Two parallel drive screws, 66 mm apart, hang from this part, which also carries their motors on the back of a robot's limb. Take the bearings' lower faces as height zero: each bearing is 34 mm across and 20 mm high, is held from above by an M36 x 1.5 ring 7 mm high, and lies 37 mm from the limb's flat face, which is 87 mm wide and has M8 threads on the middle line at 4.5 and 19.5 mm and 6 mm dowels at ±20 mm, 6 mm up. The screws go in from above through the bearings' seats, and so do their nuts and the nuts' rings, up to 28 mm across. On top, at 27 mm, stand two 60 mm square motor housings with 46 mm spigots 1.8 mm long, bored 40 mm, and M4 threads on 63 mm circles, on the diagonals. Each screw thrusts with up to 4.2 kN either way, both together at worst; a sensor box hangs on one M4 screw in front of one bearing, and six shelves are made a year.

Both bearings must stay parallel, so one 7075-T6 block holds them, with both seats bored in one holding. Under each bearing a 3 mm lip with a 29 mm hole takes the downward thrust. At 4.2 kN its shear is 4,200 / (π × 34 × 3) = 13 MPa.

Both thrusts act 37 mm off the limb, which makes 311 N m on a joint only 30 mm high. The more heavily loaded of the two screws then sees about 12 kN. M8 carries that with margin, and 9 mm holes run through the whole 70 mm depth for them. The dowels take the 8.4 kN of shear, 4.2 kN each. It is worse when the screws thrust opposite ways: 4.2 kN × 66 mm = 277 N m then turns the shelf on the limb's face, and each dowel, 20 mm from the middle, takes 277 / 0.04 = 6.9 kN. That is 245 MPa in a 6 mm pin, too much for a soft one, so both must be hardened.

The motor housings are screwed from below. The M4 holes are counterbored until 10 mm of grip remains, and the outer ones are open to the side, so that a key gets in. The shelf is 124 mm wide at the top and slopes in to 108 mm below, where nothing needs the metal.

The part in FreeCAD (millimetres):

```python
"""Motor shelf. Carries both screws' bearings and both motors of an ankle or of the trunk."""

import math
import FreeCAD as App
import Part
from FreeCAD import Vector

CLEAR = {3: 3.4, 4: 4.5, 5: 5.5, 6: 6.6, 8: 9}
CAP_SEAT = {3: 6, 4: 8, 5: 9, 6: 11, 8: 14}  # counterbores
LEAD_IN = 0.4  # chamfer of the dowel holes
DOWEL = 6
THRUST_D = 34
THRUST_H = 20
RING_NUT_H = 7
BLOCK_THREAD = 36
AXIS_HEIGHT = 37  # screw over the limb's flat face
BLOCK_FROM = -3
BLOCK_TO = THRUST_H + RING_NUT_H
BLOCK_LIP = 29
BLOCK_MID = (BLOCK_FROM + BLOCK_TO) / 2
BLOCK_DOWEL_X, BLOCK_DOWEL_Z = 20, 6
MOTORS = {"LX320": (80, 120, 8, 70, 90, 5, 14, 32, 5, (22, 44, 48), 2800), "LX310": (71, 110, 8, 60, 75, 5, 11, 25, 4, (22, 28, 44), 1900),
          "LX220": (60, 92, 6, 40, 63, 4, 9, 25, 3, (22, 34, 44), 1400), "LX210": (60, 80, 6, 40, 63, 4, 9, 25, 3, (20, 34, 32), 1100)}
TWIN_X = 33
BEAM_W = 87
SHELF_W, SHELF_FOOT, SHELF_NOSE, SHELF_SCREWS, SHELF_GRIP = 124, 108, 33, (4.5, 19.5), 10
SPACER_PILOT = (46, 2)
Y = Vector(0, 1, 0)
Z = Vector(0, 0, 1)


def prism(corners, along):
    """A polygon, extruded."""
    points = [Vector(*c) for c in corners]
    return Part.Face(Part.makePolygon(points + points[:1])).extrude(along)


def both_sides(*corners):
    """The corners of a right half, followed by their mirror images."""
    return [*corners, *((-c[0], *c[1:]) for c in reversed(corners))]


def polar(r, angle, u=0, v=0):
    return u + r * math.cos(math.radians(angle)), v + r * math.sin(math.radians(angle))


def circle_of(d, count, start=0):
    return [polar(d / 2, start + 360 * k / count) for k in range(count)]


def drill(points, out, d, depth, lead=0):
    """Cutters for holes at points on a face that looks toward out."""
    cutters = []
    for p in points:
        cutters.append(Part.makeCylinder(d / 2, depth, Vector(*p), out * -1))
        if lead:
            cutters.append(Part.makeCone(d / 2 + lead, d / 2, lead, Vector(*p), out * -1))
    return cutters


def seat(points, out, d, depth):
    return drill(points, out, d, depth, LEAD_IN)


def counterbore(points, out, size, depth, sunk):
    return drill(points, out, CLEAR[size], depth) + drill(points, out, CAP_SEAT[size], sunk)


def motor_bolts(kind):
    return circle_of(MOTORS[kind][4], 4, 45)


def thrust_seat(x):
    top = [(x, 0, BLOCK_TO)]
    return (drill(top, Z, BLOCK_LIP, BLOCK_TO - BLOCK_FROM)
            + drill(top, Z, THRUST_D, BLOCK_TO)
            + drill(top, Z, BLOCK_THREAD, 10))


height = BLOCK_TO - BLOCK_FROM
shelf = prism(both_sides((SHELF_W / 2, -SHELF_NOSE, BLOCK_FROM),
                         (SHELF_W / 2, AXIS_HEIGHT - 8, BLOCK_FROM),
                         (BEAM_W / 2, AXIS_HEIGHT, BLOCK_FROM)), Z * height)
# upright edges at the nose
shelf = shelf.makeFillet(8, [e for e in shelf.Edges if e.BoundBox.ZLength > 1 and e.CenterOfMass.y < 0])
shelf = shelf.common(prism(both_sides((SHELF_FOOT / 2, -AXIS_HEIGHT, BLOCK_FROM),
                                      (SHELF_W / 2, -AXIS_HEIGHT, BLOCK_TO - 10),
                                      (SHELF_W / 2, -AXIS_HEIGHT, BLOCK_TO)), Y * (2 * AXIS_HEIGHT)))

# right half's cutters, used on both sides
cutters = thrust_seat(TWIN_X)
cutters += drill([(TWIN_X, 0, BLOCK_TO)], Z, *SPACER_PILOT)
cutters += counterbore([(TWIN_X + x, y, BLOCK_FROM) for x, y in motor_bolts("LX220")], Z * -1, 4, height, height - SHELF_GRIP)
for x, y in motor_bolts("LX220"):
    if x > 0:
        cutters.append(Part.makeBox(SHELF_W - TWIN_X - x, CAP_SEAT[4], height - SHELF_GRIP,
                                    Vector(TWIN_X + x, y - CAP_SEAT[4] / 2, BLOCK_FROM)))
cutters += seat([(BLOCK_DOWEL_X, AXIS_HEIGHT, BLOCK_DOWEL_Z)], Y, DOWEL, 10)
for cutter in cutters:
    shelf = shelf.cut(cutter)
    shelf = shelf.cut(cutter.mirror(Vector(0, 0, 0), Vector(1, 0, 0)))

for cutter in (drill([(0, -SHELF_NOSE, z) for z in SHELF_SCREWS], Y * -1, CLEAR[8], SHELF_NOSE + AXIS_HEIGHT)
               + drill([(TWIN_X, -SHELF_NOSE, BLOCK_MID - 2)], Y * -1, 4, 8.5)):
    shelf = shelf.cut(cutter)

result = shelf.removeSplitter()
Part.show(result)
```
